When our toy robot folds into a truck, something has to close the hole in the cab's roof that its head came out of. That part rides on the rear body. In truck form, in mm (x from the middle, y rear from the middle axle, z from the ground): the hole is 27 wide at its front edge, y −134.6, and 35.5 wide at y −88. Beside it, rims rise from the roof at z 104 to z 111.2. The rear body's front wall is at y −65.5, with a slot 36.4 wide from z 94.9 to 98.1. Behind the wall, posts end at z 98, drilled for 2.2×8 screws, at x ±11, y −59. Rear body and cab fold 70 degrees about y −53.5, z 51.5. Closing, the part pushes a lightly sprung head down. On the robot it is the highest point, and lands first in a fall. 60,000 a year.

It reaches almost 68 mm out from the wall and takes falls on its tip, so it is polycarbonate, injection moulded.

A foot 3 mm thick passes through the slot and is screwed up against the posts. It tapers toward its end, and is 36.0 mm wide where it crosses the wall, which leaves 0.2 mm a side. With nearly parallel sides it would be 36.5 mm wide there, 0.1 mm more than the slot, and would jam. From there the flap climbs to z 111.3, level with the rims, and curves down to the front edge. The skin is 1.6 mm. Four ribs run lengthwise underneath, deepest toward the foot, and stiffen the long overhang. Five low cross ribs lie on top.

The gaps follow from the hinge. The front edge arrives moving forward as well as down, about 2 mm for every 3, so it stops 1.6 mm short of the hole's front edge. The sides have about 0.9 mm each, which leaves room for play in the hinges. The open lanes between the ribs face down, so the mould needs no slides.

The part in CadQuery (millimetres):

```python
"""Flap. It closes the cab's roof in truck form, and stands behind the head in robot form."""

import math
import cadquery as cq

WALL = 1.6
DRAFT = 0.7
CLEAR = 2.4
FLAP_SCREW, FLAP_FOOT_Z = (11, -59), (95, 98)


def inset(points, by):
    """The outline, drawn counterclockwise, moved inward by one distance."""
    corners = [complex(*p) for p in points]
    ways = [(b - a) / abs(b - a) for a, b in zip(corners, corners[1:] + corners[:1])]
    moved = []
    for k, corner in enumerate(corners):
        before, after = ways[k - 1], ways[k]
        meet = corner + 1j * by * (before + after) / (1 + (before.conjugate() * after).real)
        moved.append((meet.real, meet.imag))
    return moved


def pad(root, tip, points, draft=DRAFT):
    """An outline drawn at the level root and raised to the level tip, with draft."""
    top = inset(points, (tip - root) * math.tan(math.radians(draft)))
    return (
        cq.Workplane("XY", origin=(0, 0, root))
        .polyline(points).close()
        .workplane(offset=tip - root)
        .polyline(top).close()
        .loft(ruled=True)
    )


def both(half):
    """An outline from its half at x > 0."""
    return half + [(-x, y) for x, y in reversed(half)]


def across(profile):
    """A side profile, straight through. A point is (y, z) or (y, z, corner radius); the first and last are sharp."""
    corners = [cq.Vector(p[0], p[1]) for p in profile]
    path = cq.Workplane("YZ").moveTo(corners[0].x, corners[0].y)
    for k in range(1, len(profile)):
        corner = corners[k]
        if len(profile[k]) < 3:
            path = path.lineTo(corner.x, corner.y)
            continue
        radius = profile[k][2]
        back = (corners[k - 1] - corner).normalized()
        on = (corners[k + 1] - corner).normalized()
        half = back.getAngle(on) / 2
        reach = radius / math.tan(half)
        start, end = corner + back * reach, corner + on * reach
        middle = corner + (back + on).normalized() * (radius / math.sin(half) - radius)
        path = path.lineTo(start.x, start.y).threePointArc((middle.x, middle.y), (end.x, end.y))
    return path.close().extrude(60, both=True)


(sole, foot), step = FLAP_FOOT_Z, -85


def crown(down):
    """The top line of the side profile, lowered."""
    return [(-133, 105.3 - down), (-118, 109.2 - down, 80), (-99, 111.3 - down, 50),
            (-86 - down * 0.6, 111.3 - down, 2.4), (-79 - down * 0.6, foot - down, 1.6)]


# The foot tapers, so that it is 36.0 wide where it crosses the wall, and clears the slot by 0.2 a side
plan = both([(12.6, -133), (17, step), (18.2, step + 3), (17.6, -55.6)])
flap = across([*crown(0), (-55, foot), (-55, sole), (-80.6, sole), (-87.6, 104.6), (-99, 106.4),
               (-118, 105.6, 80), (-133, 103)]).intersect(pad(94, 112, inset(plan, -0.2), 0.6))

# Three lanes between four ribs
under = across([*crown(WALL), (-80, 90), (-135, 90), (-135, 103)])
middle_lane = pad(90, 112, both([(4.8, -131.6), (5.8, -78)]))
side_lane = pad(90, 112, inset([(6.3, -131.6), (11.2, -131.6), (16.2, -78), (7.3, -78)], -0.15))
for lane in (middle_lane, side_lane, side_lane.mirror("YZ")):
    flap = flap.cut(under.intersect(lane))

# Cross ribs on top
band = across([*crown(-0.8)[:3], (-89, 112.1), (-89, 110.6), *crown(0.7)[2::-1]])
for y, w in ((-94, 10), (-102.4, 9.6), (-110.4, 9), (-118.4, 8.2), (-126.4, 7.2)):
    rib = (
        cq.Workplane("XY", origin=(0, y, 104))
        .sketch().rect(2 * w, 2.6).vertices().fillet(1.1).finalize()
        .extrude(9, taper=2)
    )
    flap = flap.union(rib.intersect(band))

# Screw holes
x, y = FLAP_SCREW
flap = flap.cut(
    cq.Workplane("XY", origin=(0, 0, 90)).pushPoints([(x, y), (-x, y)]).circle(CLEAR / 2).extrude(10)
)

result = flap
```
